The lower back wall of the steel box round a hydraulic hammer. It keeps rock off the hammer, yet the tool must be changed and greased through it.

Heights are from the flat sole of the hammer's body, upward.

- Side plates: inner faces 290 mm apart.
- Bottom plate: upper face at -34.
- A 12 mm ledge, from 570 to 582, butts against this wall's outer face and joins it to the wider upper box.
- Two retainers, 60 high and 30 wide with round ends, lie at 250, 50 to each side of the middle. They are pulled straight out.
- A grease nipple M10 faces the wall at 320, in the middle.
- The hammer sits on soft buffers and moves a little.
- Knocks from rock; two guard bars are welded on.
- 30 a year.

Everything here is an outline and three openings in a flat plate, so I laser cut it from 12 mm S355, 636 x 290. It stands between the side plates, which brace it against knocks along both edges.

The retainers' slots are 85 x 50. That leaves 10 mm at the sides and 12.5 at the ends, so the retainers still come out when the hammer has settled in its buffers. A 50 mm bridge stays between the two slots. The nipple's hole is 30 mm, for the head of a grease gun, and ends clear above the slots.

At the top the panel runs 20 mm past the ledge. The ledge then meets its flat face, not its edge, and there is room for a fillet weld.

The part in build123d (millimetres):

```python
"""Lower panel. X runs down the tool, with the hammer's sole at x = CELL_SOLE (1592), so a height h in the brief lies at x = CELL_SOLE - h. Y runs across the panel, and z = 0 is its outer face."""

import math
from build123d import *

EAR_DROP = 165
CAP_T = 25
BOX_IN = 145
PANEL_T = 12
BOX_STEP = 1010
BUFFER_T = 40
BUFFER_SQUEEZE = 6
FRONT_HEAD_L = 590
CYLINDER_L = 500
BACK_HEAD_L = 278
CYLINDER_TOP = FRONT_HEAD_L + CYLINDER_L
CELL_L = CYLINDER_TOP + BACK_HEAD_L
CELL_SOLE = EAR_DROP + CAP_T + BUFFER_T - BUFFER_SQUEEZE + CELL_L
BOX_BOTTOM = CELL_SOLE + BUFFER_T - BUFFER_SQUEEZE
TOOL_D = 100
TOOL_GREASE_Z = 320
RETAINER = (30, 60)
RETAINER_Z = 250
CUT = Mode.SUBTRACT


def toward(angle):
    return Vector(math.cos(math.radians(angle)), math.sin(math.radians(angle)))


def heading(a, b):
    return math.degrees(math.atan2(b[1] - a[1], b[0] - a[0]))


def tangent(a, b, off=0):
    """Start, end and heading of a belt's run from circle a to circle b, moved outward by off."""
    angle = heading(a, b) + math.degrees(math.asin((a[2] - b[2]) / math.dist(a[:2], b[:2])))
    out = toward(angle - 90)
    return Vector(a[:2]) + out * (a[2] + off), Vector(b[:2]) + out * (b[2] + off), angle


def belt_edges(circles, off=0, closed=False):
    ring = [*circles, circles[0]] if closed else circles
    runs = [tangent(a, b, off) for a, b in zip(ring, ring[1:])]
    edges = []
    for run, after in zip(runs, runs[1:] + runs[:1] if closed else runs[1:] + [None]):
        edges.append(Edge.make_line(run[0], run[1]))
        if after and (after[0] - run[1]).length > 1e-6:
            edges.append(Edge.make_tangent_arc(run[1], toward(run[2]), after[0]))
    return edges


def upward(edges):
    face = Face(Wire(edges))
    return face if face.normal_at().Z > 0 else -face


def belt(*circles):
    """A plate's outline, anticlockwise round circles (x, y, r) and through corners (x, y)."""
    return upward(belt_edges([(*c, 0)[:3] for c in circles], closed=True))


def panel(top, bottom):
    return belt((top, -BOX_IN), (bottom, -BOX_IN), (bottom, BOX_IN), (top, BOX_IN))


top = BOX_STEP - 20
grease_hole = True

with BuildPart() as plate:
    with BuildSketch():
        add(panel(top, BOX_BOTTOM))
        with Locations((CELL_SOLE - RETAINER_Z, 0)), GridLocations(0, TOOL_D, 1, 2):
            SlotOverall(RETAINER[1] + 25, RETAINER[0] + 20, mode=CUT)
        if grease_hole:
            with Locations((CELL_SOLE - TOOL_GREASE_Z, 0)):
                Circle(15, mode=CUT)
    extrude(amount=PANEL_T)

result = plate.part
```
